This case of a hollow-shaft robot joint holds the motor and reacts 24 N m from the gears, at up to 100 °C. Heights are from its rear end, angles from the front, anticlockwise seen from the output. A 50 mm stator, 11 long, starts at 1.4; its plug has 1.5 mm tabs on a 47.8 circle at 142.5° and 247.5°. A 0.8 mm partition lies at 14.4, under a steel ring gear of 52.86 with six 3 mm round keys on a 52 circle from 0°, at heights 18.4 to 20.9. The collar seats at 28.1 and enters 7 mm at 52.98, with six M1 screws on 54.8 at ±46°, ±90°, ±134° and radial M1.6 at ±51°, ±129°, height 25.4. A 54 mm ring grips the rear 3.2 mm, with lugs for M1.6 screws at 0°, 180° (height 1.6) and ±51°, ±129° (3.6), and four 1.5 mm pins on 52.4 at 62°, 143°, 192°, 297°. Yearly need: 1,000.

The case must centre stator and ring gear on one axis and lead heat out, so I turn it from 6061-T6, with both seats cut in one chucking, and anodise it.

The stator seat is 50.1 mm, which leaves 0.05 mm all round for epoxy, above a lip of 47.8 mm. The ring's seat is 52.8 mm, a 0.06 mm shrink fit. By 100 °C the aluminium outgrows steel by 52.8 x 11e-6 x 80 = 0.046 mm, so it still grips.

The key slots are 3 mm holes milled from the front that break into the bore, so they need no broach. Each key carries at most 24 / (6 x 0.026) = 154 N. The pin slots open at the rear edge and are 2 mm deep.

The body is 57 mm across and narrows to 54 at the rear for the ring. Six shallow recesses mark the waist. Under the furrows in two of them the wall is 25.7 - 25.05 = 0.65 mm.

CAD program (CadQuery, mm):

```python
"""Housing. Its rear end is at z = 7 and its front faces -Y; KEY_START and PLUG_TABS count from +X, the other angles from the front."""

from math import copysign, cos, dist, radians, sin, sqrt, tan
import cadquery as cq

BODY_R = 28.5
RING_Z = 10.2
WAIST_Z = 19.4
SLEEVE_Z = 35.1
COLLAR_Z = 40
BOND, STATOR_BOND = 0.02, 0.05  # glue lines; the stator's takes the growth of the warm housing
SIDE = 51
SIDES = (SIDE, 180 - SIDE, 180 + SIDE, -SIDE)
ENDS = (0, 180)
M1 = (1, 0.25, 1.1)
M16 = (1.6, 0.35, 1.8)
SPOT_D = 3
STRIP_SPOT_R = 27.4
WAIST_R, PANEL_R, POCKET_R = 27, 26, 25.8
PANEL_HALF, POCKET_FROM, POCKET_TO, RIB_W, POCKET_CORNER = 13.2, -7.2, 6.2, 0.8, 0.75
STRIP_W, STRIP_R, STRIP_SCREW_Z = 5.4, 28.2, 32.4
FURROW_D, FURROW_DEPTH, FURROW_Z, FURROW_L = 1, 0.3, 14, 7
SLEEVE_NOTCH_AT, SLEEVE_NOTCH_W, SLEEVE_NOTCH_H = 1.3, 2.2, 0.8
GEAR_BORE_R, GEAR_SEAT_R, FOOT_Z, FOOT_BORE_R = 26.5, 26.4, 7, 23.9
KEY_COUNT = 6
KEY_START = 30
KEY_R = 26
KEY_D = 3
KEY_MOUTH_D = 3.4
KEY_FLOOR_Z = 25.2
END_LUG_Z, END_LUG_HALF, END_SCREW_Z = 11.6, 3.7, 8.6
SIDE_LUG_Z = 14.5
SIDE_LUG_FROM = -5.2
SIDE_LUG_TO = 3
SIDE_SCREW_Z = 10.6
CLOCK_PINS, CLOCK_PIN_R, CLOCK_PIN_D, CLOCK_PIN_L, CLOCK_PIN_Z = (62, 143, 192, 297), 26.2, 1.5, 8, 1
CLOCK_SLOT_Z = CLOCK_PIN_Z + CLOCK_PIN_L
COLLAR_SCREWS, COLLAR_SCREW_R, COLLAR_SCREW_L = (46, 90, 134, -134, -90, -46), 27.4, 8
FIXED_TOP_Z = 27.9
PARTITION_Z = 21.4
STATOR_R = 25
STACK_Z = 8.4
PLUG_TABS = (52.5, 157.5)
TAB_D = 1.5


def polar(r, angle):
    return r * cos(radians(angle)), r * sin(radians(angle))


def round_case(r, angles):
    return [polar(r, a - 90) for a in angles]


def facing(angle, r, z=0):
    """The plane that looks outward from the case at that angle: x runs round the case, y up."""
    return cq.Workplane(cq.Plane(origin=(*polar(r, angle - 90), z), xDir=(*polar(1, angle), 0), normal=(*polar(1, angle - 90), 0)))


def hand(angle):
    """Mirrors the side features about both upright planes."""
    return copysign(1, sin(radians(2 * angle)))


def chamfered(profile):
    points = []
    for before, corner, after in zip(profile[-1:] + profile[:-1], profile, profile[1:] + profile[:1]):
        if len(corner) == 2:
            points.append(corner)
            continue
        for other in (before, after):
            share = corner[2] / dist(corner[:2], other[:2])
            points.append(tuple(c + (o - c) * share for c, o in zip(corner[:2], other)))
    return points


def turned(profile):
    return cq.Workplane("XZ").polyline(chamfered(profile)).close().revolve(360, (0, 0, 0), (0, 1, 0))


def rounded_block(plane, width, height, depth):
    outline = cq.Sketch().rect(width, height).vertices().fillet(POCKET_CORNER)
    return plane.placeSketch(outline).extrude(depth)


def ball_slot(plane, length, d):
    """An upright slot with a round bottom, whose axis lies in the plane."""
    r = d / 2
    half = length / 2 - r
    x, y = polar(r, 45)
    ball = (
        plane.moveTo(0, -length / 2)
        .threePointArc((x, -half - y), (r, -half))
        .lineTo(r, half)
        .threePointArc((x, half + y), (0, length / 2))
        .close()
        .revolve(360, (0, 0, 0), (0, 1, 0))
    )
    return ball.union(plane.slot2D(length, d, 90).extrude(4))


def blind_hole(d, depth, drill=None, past=0):
    """A hole down from z = 0 that ends in the drill's point; a tapped one goes on past its thread at the drill's size."""
    core = (drill or d) / 2
    wall = [(d / 2, 0), (d / 2, -depth)] + ([(core, -depth), (core, -depth - past)] if drill else [])
    return turned([*wall, (0, -depth - past - core * tan(radians(20))), (0, 0)])


def tapped(screw, depth):
    d, pitch, _ = screw
    return blind_hole(d, depth, d - pitch, 1.6 * pitch)


HOUSING = [(BODY_R, SLEEVE_Z, 0.4), (BODY_R, WAIST_Z), (WAIST_R - BOND, WAIST_Z), (WAIST_R - BOND, FOOT_Z, 0.3), (FOOT_BORE_R, FOOT_Z, 0.2),
           (FOOT_BORE_R, STACK_Z), (STATOR_R + STATOR_BOND, STACK_Z), (STATOR_R + STATOR_BOND, PARTITION_Z, 0.4), (GEAR_SEAT_R, PARTITION_Z),
           (GEAR_SEAT_R, FIXED_TOP_Z - 0.4), (GEAR_BORE_R, FIXED_TOP_Z), (GEAR_BORE_R, SLEEVE_Z, 0.3)]
FURROW_AT = PANEL_HALF - FURROW_D / 2 + 0.05  # its axis, aside from the panel's middle line and out along it
FURROW_OUT = sqrt((PANEL_R - FURROW_DEPTH + FURROW_D / 2) ** 2 - FURROW_AT ** 2)
COLLAR_THREAD = COLLAR_SCREW_L - (COLLAR_Z - SLEEVE_Z) + 0.5


def waist_pockets(angle):
    """The floor's radius, and the rectangles (from, to, bottom, top) that make up the recess in the waist at that angle."""
    if angle in ENDS:
        return PANEL_R, [(-PANEL_HALF, PANEL_HALF, END_LUG_Z, WAIST_Z), (-PANEL_HALF, -END_LUG_HALF, RING_Z, WAIST_Z), (END_LUG_HALF, PANEL_HALF, RING_Z, WAIST_Z)]
    boxes = [(POCKET_FROM, SIDE_LUG_TO - RIB_W, SIDE_LUG_Z, WAIST_Z), (POCKET_FROM, SIDE_LUG_FROM, RING_Z, WAIST_Z), (SIDE_LUG_TO, POCKET_TO, RING_Z, WAIST_Z)]
    return POCKET_R, [(*sorted((a * hand(angle), b * hand(angle))), low, high) for a, b, low, high in boxes]


def lug_screw_z(angle):
    return END_SCREW_Z if angle in ENDS else SIDE_SCREW_Z


part = turned(HOUSING)

for angle in ENDS + SIDES:
    floor, boxes = waist_pockets(angle)
    recess = cq.Workplane()
    for a, b, low, high in boxes:
        middle = facing(angle, BODY_R).center((a + b) / 2, (low + high) / 2)
        block = rounded_block(middle, b - a, high - low, -BODY_R / 3)
        recess = recess.union(block) if recess.objects else block
    part = part.cut(recess.cut(cq.Workplane().cylinder(2 * SLEEVE_Z, floor)))
    part = part.copyWorkplane(facing(angle, BODY_R, lug_screw_z(angle))).hole(M16[0], BODY_R - FOOT_BORE_R + 0.2)

for angle in ENDS:
    for along in (-FURROW_AT, FURROW_AT):
        part = part.cut(ball_slot(facing(angle, FURROW_OUT, FURROW_Z).center(along, 0), FURROW_L, FURROW_D))

for angle in SIDES:
    strip = facing(angle, STRIP_R, (WAIST_Z + SLEEVE_Z) / 2).rect(STRIP_W, SLEEVE_Z - WAIST_Z).extrude(2)
    notch_at = facing(angle, WAIST_R, WAIST_Z).center(SLEEVE_NOTCH_AT * hand(angle), 0)
    notch = rounded_block(notch_at, SLEEVE_NOTCH_W, 2 * SLEEVE_NOTCH_H, 2)
    part = part.cut(strip).cut(notch)
    part = part.copyWorkplane(facing(angle, STRIP_R, STRIP_SCREW_Z)).cboreHole(M16[2], SPOT_D, STRIP_R - STRIP_SPOT_R, 3)

part = (
    part.copyWorkplane(cq.Workplane("XY", origin=(0, 0, SLEEVE_Z)))
    .polarArray(KEY_R, KEY_START, 360, KEY_COUNT)
    .cskHole(KEY_D, KEY_MOUTH_D, 90, SLEEVE_Z - KEY_FLOOR_Z)
)

clock_slot = cq.Workplane().center(CLOCK_PIN_R + 2, 0).slot2D(4 + CLOCK_PIN_D, CLOCK_PIN_D).extrude(CLOCK_SLOT_Z)
for a in CLOCK_PINS:
    part = part.cut(clock_slot.rotate((0, 0, 0), (0, 0, 1), a - 90))
part = part.cut(cq.Workplane().pushPoints([polar(FOOT_BORE_R, a) for a in PLUG_TABS]).circle(TAB_D / 2).extrude(CLOCK_SLOT_Z))

collar_hole = tapped(M1, COLLAR_THREAD)
for x, y in round_case(COLLAR_SCREW_R, COLLAR_SCREWS):
    part = part.cut(collar_hole.translate((x, y, SLEEVE_Z)))

result = part
```
